A robot gripper needs a guard that closes one half of its underside and the end wall next to it, while a jaw's steel web runs through; 800 are needed a year, for indoor use at IP20. Measured in mm from the gripper's middle, with z up from the underside seat, the recess is 56 wide and runs to an end seat at x=79.2, which rises to z=29.9 with 5.3 corner radii; the edge between the two seats is cut back by 1.5 in x and 0.9 in z; M2 threads stand at x=10.2 and 70, y=±26, and in the end seat at y=±26, z=19.9. The web fills y=-14 to -6.8 and travels from x=4 to 80.3, but its end curves back, so that from z=0.9 up it reaches only x=78.8; it is already in place when the guard slides in from the end. A moving strip passes above at z=1.1, its screw heads at z=0.5, and a jaw block, fitted last, passes below with its top at z=-1.8.

The guard lies in a 2.3 mm gap and bears no load, so 0.8 mm sheet is enough. I choose 304 stainless, which needs no coating, cut by laser and bent once with a 0.8 mm inside radius.

A slot 9.2 mm wide clears the web by 0.6 mm on its closer side and stays under the 12.5 mm that IP20 allows. It runs the whole length. The inner end must be open so that the sheet can pass the web during fitting, and the outer end because the web reaches past the end seat. The end leg, cut only 1.7 mm high there, joins the two strips.

Each strip has its own two screws, and two more hold the end. The bend's position scatters, so the holes are slots of 2.8 x 2.2 mm, long in x underneath and upright in the end. The sheet is 55.4 mm wide, 0.3 mm clear of the recess on each side.

CAD program (FreeCAD, mm):

```python
"""Cover. Half of the underside and one end, in one bent sheet. The underside seat, the brief's z=0, is at z=16.1 here."""

import math

import FreeCAD as App
import Part
from FreeCAD import Vector

LENGTH = 160
CLEAR = {2: 2.2, 2.5: 2.9, 3: 3.4, 4: 4.5}  # ISO 273 clearance holes
END = LENGTH / 2
SHEET, BEND_R = 0.8, 0.8
COVER_Z = 15.3
COVER_TOP = 45.7
COVER_W = 55.4
COVER_R = 5
COVER_SEAM = 0.2
SLOT_Y, SLOT_W, SLOT_TOP = -10.8, 9.2, 17
COVER_SCREW_XS = (10.2, 70)
COVER_SCREW_Y = 26
COVER_SCREW_Z = 36
COVER_SLOT = 2.8  # the screws' holes are slots, to take up the bend's scatter
COVER_SEAT = COVER_Z + SHEET
COVER_SCREWS = [(a * x, b * COVER_SCREW_Y) for x in COVER_SCREW_XS for a in (1, -1) for b in (-1, 1)]


def screw_slot(centre, along, inward):
    """A screw's slot, from its centre on the outer face through the sheet."""
    r = CLEAR[2] / 2
    a = centre + along * (COVER_SLOT / 2 - r)
    b = centre - along * (COVER_SLOT / 2 - r)
    side = inward.cross(along) * r
    wire = Part.Wire([
        Part.Arc(a + side, a + along * r, a - side).toShape(),
        Part.LineSegment(a - side, b - side).toShape(),
        Part.Arc(b - side, b - along * r, b + side).toShape(),
        Part.LineSegment(b + side, a + side).toShape(),
    ])
    return Part.Face(wire).extrude(inward * SHEET)


# The bent sheet's profile, with both bend radii about one centre
y = -COVER_W / 2
outer_r = BEND_R + SHEET
bend_x, bend_z = END - outer_r, COVER_Z + outer_r
c = math.sqrt(0.5)

p1 = Vector(COVER_SEAM, y, COVER_Z)
p2 = Vector(bend_x, y, COVER_Z)
p3 = Vector(END, y, bend_z)
p4 = Vector(END, y, COVER_TOP)
p5 = Vector(END - SHEET, y, COVER_TOP)
p6 = Vector(END - SHEET, y, bend_z)
p7 = Vector(bend_x, y, COVER_SEAT)
p8 = Vector(COVER_SEAM, y, COVER_SEAT)

profile = Part.Wire([
    Part.LineSegment(p1, p2).toShape(),
    Part.Arc(p2, Vector(bend_x + outer_r * c, y, bend_z - outer_r * c), p3).toShape(),
    Part.LineSegment(p3, p4).toShape(),
    Part.LineSegment(p4, p5).toShape(),
    Part.LineSegment(p5, p6).toShape(),
    Part.Arc(p6, Vector(bend_x + BEND_R * c, y, bend_z - BEND_R * c), p7).toShape(),
    Part.LineSegment(p7, p8).toShape(),
    Part.LineSegment(p8, p1).toShape(),
])
part = Part.Face(profile).extrude(Vector(0, COVER_W, 0))

# The end's two top corners
corners = [e for e in part.Edges
           if abs(e.CenterOfMass.z - COVER_TOP) < 1e-4
           and abs(abs(e.CenterOfMass.y) - COVER_W / 2) < 1e-4]
part = part.makeFillet(COVER_R, corners)

cuts = [Part.makeBox(END + 2, SLOT_W, SLOT_TOP - COVER_Z, Vector(-1, SLOT_Y - SLOT_W / 2, COVER_Z))]
for sx, sy in [p for p in COVER_SCREWS if p[0] > 0]:
    cuts.append(screw_slot(Vector(sx, sy, COVER_Z), Vector(1, 0, 0), Vector(0, 0, 1)))
for sy in (-COVER_SCREW_Y, COVER_SCREW_Y):
    cuts.append(screw_slot(Vector(END, sy, COVER_SCREW_Z), Vector(0, 0, 1), Vector(-1, 0, 0)))
for tool in cuts:
    part = part.cut(tool)

result = part
Part.show(result)
```
